A drive wheel and a caster share a swinging arm on each side of the robot. I need the hub on which that arm swings.

Measure from the hub's inner end. It turns on a fixed 25 mm pin through two lined bushes, 28 mm outside, which reach 20 mm in from each end. Their flanges are 35 mm across and 1.5 mm thick. The two bearers that hold the pin stand 63.6 mm apart, and 0.3 mm of play is wanted at each end. The arm is a 20 mm plate of S355, welded on between 9 and 29 mm; its hole will be bored to suit.

The load reaches 8 kN across the pin, about 7 mm from the datum, and the swing is 2 degrees each way. The bushes must stay in line after welding. We build 4,000 a year.

The length follows from the gap: 63.6 less two 1.5 mm flanges and two plays of 0.3 mm leaves 60 mm. The outside is 36 mm, just enough to back the 35 mm flanges all round, and the 28 mm bore leaves a 4 mm wall.

The tube is S355, so it welds to the arm without special care. It is cut from drawn tube with a 26 mm bore, which leaves 1 mm a side to bore out after welding, and faced on a lathe.

The bore runs through at one diameter. Both bush seats can then be bored in one pass after welding, which puts them in line whatever the weld has done. Each end has a 0.5 mm lead-in for pressing.

The load acts close to the inner end, so the bush there takes 8 x (50 - 7)/40 = 8.6 kN. Over 25 x 20 mm that is 17 MPa, which suits a lined bush that swings slowly.

The model, in CadQuery:

```python
"""Rocker tube, as bored after welding."""

import cadquery as cq

LEAD = 0.5  # lead-in at each end of the bore
HINGE_SEAT = 28
TUBE_D = 36
TUBE_L = 60

result = (
    cq.Workplane("XY")
    .circle(TUBE_D / 2)
    .circle(HINGE_SEAT / 2)
    .extrude(TUBE_L)
    .faces("<Z or >Z")
    .edges(cq.selectors.RadiusNthSelector(0))
    .chamfer(LEAD)
)
```
